Pupils need to fix a small round motor to the top of a flat chassis plate by hand, and take it out again. Design the holder; 10,000 a year.

The motor's body is 21 mm in diameter over 23 mm of length, with a narrower step in front and two wiring tabs at the back; both ends must stay open. Its axis lies level, 16 mm above the plate. A 1 mm foam pad goes between holder and plate. One strap, 2.5 by 1 mm, can go over the holder and down through two holes, 18.5 mm behind the axis and 21.5 mm ahead of it.

A drive band pulls the shaft with 0.7 N, the motor reacts with 2 mN m, and children tug at the wires. The holder may be stuck down up to 3 mm further forward.

The holder is a C-shaped clip on a foot, moulded in nylon, which can be sprung open repeatedly. The motor slides in endwise, so both ends stay free.

The clip's wall is 1.6 mm and its bore is 20.85 mm at mid-length, a light grip on the 21 mm body. The mould parts there and each half drafts 0.7 degrees, so the bore opens to about 21.1 mm at the ends and the motor starts easily.

The top is open over 82 degrees, with flared lips. The strap runs over the lips, 5.5 mm above the motor, and draws the clip shut, so the strap supplies the real grip and the plastic need not stay stressed.

The foot is 34 by 24 mm with a 10 mm gap along its middle, which gives the pad about 570 mm² to hold by. It is narrow enough to leave the strap a straight way down to both holes. Two legs with a 10 mm channel between them carry the clip, which avoids a thick lump under the bore.

The part in build123d (millimetres):

```python
"""Motor mount. Its jaws spread as the motor slides in endwise; drafted both ways from the middle.

The origin is on the motor's axis, at the clip's mid-length; z runs along the axis and y points up from the plate.
"""

from math import cos, hypot, radians, sin
from build123d import *

SIDES = (1, -1)  # the two lips, one ahead of the axis and one behind
WHEEL_D = 40
AXLE_Z, MOTOR_Z = WHEEL_D / 2, 44  # heights above the floor, like UNDER_Z and DECK_Z below, not places along the part's z
SHEET = 4
STRAW_BORE, STRAW_WALL = 5.5, 0.5  # the wheel axles turn in paper drinking straws, taped under the plate
STRAW_R = STRAW_BORE / 2 + STRAW_WALL
TAPE_T = 1
BEDDED = 0.25  # a straw is pressed this far into the tape under the plate
UNDER_Z = AXLE_Z + STRAW_R - BEDDED + TAPE_T
DECK_Z = UNDER_Z + SHEET
MOTOR_D = 21
MOUNT_L = 24
MOUNT_WALL = 1.6
MOUNT_GRIP = 0.15
MOUNT_DRAFT = 0.7
FOOT_W, FOOT_T, FOOT_BLEND = 34, 1.6, 0.8
FOOT_RELIEF = 10  # the clip stands on two legs with this channel between them
MOUTH_ANGLE, LIP_X, LIP_Y = 41, 9.6, 15.2
FOOT_Y = DECK_Z + TAPE_T - MOTOR_Z


def outline(points):
    """A closed outline through (x, y) or (x, y, corner radius)."""
    with BuildSketch() as sketch:
        corners = [p[:2] for p in points]
        clockwise = sum(a[0] * b[1] - a[1] * b[0] for a, b in zip(corners, corners[1:] + corners[:1])) < 0
        Polygon(*(corners[::-1] if clockwise else corners), align=None)
        for radius in sorted({p[2] for p in points if len(p) == 3}):
            vertices = sketch.vertices()
            fillet([min(vertices, key=lambda v: hypot(v.X - p[0], v.Y - p[1])) for p in points if p[2:] == (radius,)], radius)
    return sketch.sketch


bore, mouth = (MOTOR_D - MOUNT_GRIP) / 2, radians(MOUTH_ANGLE)
middle = bore + MOUNT_WALL / 2
with BuildPart() as mount:
    with BuildSketch() as section:
        with Locations((0, FOOT_Y + FOOT_T / 2)):
            Rectangle(FOOT_W, FOOT_T)
        with Locations((0, FOOT_Y / 2)):
            Rectangle(FOOT_RELIEF + 2 * MOUNT_WALL, -FOOT_Y)
            Rectangle(FOOT_RELIEF, -FOOT_Y, mode=Mode.SUBTRACT)
        Circle(bore + MOUNT_WALL)
        fillet([v for v in section.vertices() if abs(v.X) < bore and FOOT_Y + FOOT_T / 2 < v.Y < -bore / 2], FOOT_BLEND)
        Circle(bore, mode=Mode.SUBTRACT)
        add(outline([(0, 0), (MOTOR_D * sin(mouth), MOTOR_D * cos(mouth)), (-MOTOR_D * sin(mouth), MOTOR_D * cos(mouth))]), mode=Mode.SUBTRACT)
        for side in SIDES:
            root, tip = Vector(side * middle * sin(mouth), middle * cos(mouth)), Vector(side * LIP_X, LIP_Y)
            SlotCenterPoint((root + tip) / 2, tip, MOUNT_WALL)
    extrude(amount=MOUNT_L / 2, taper=MOUNT_DRAFT)
    mirror(about=Plane.XY)

result = mount.part
```
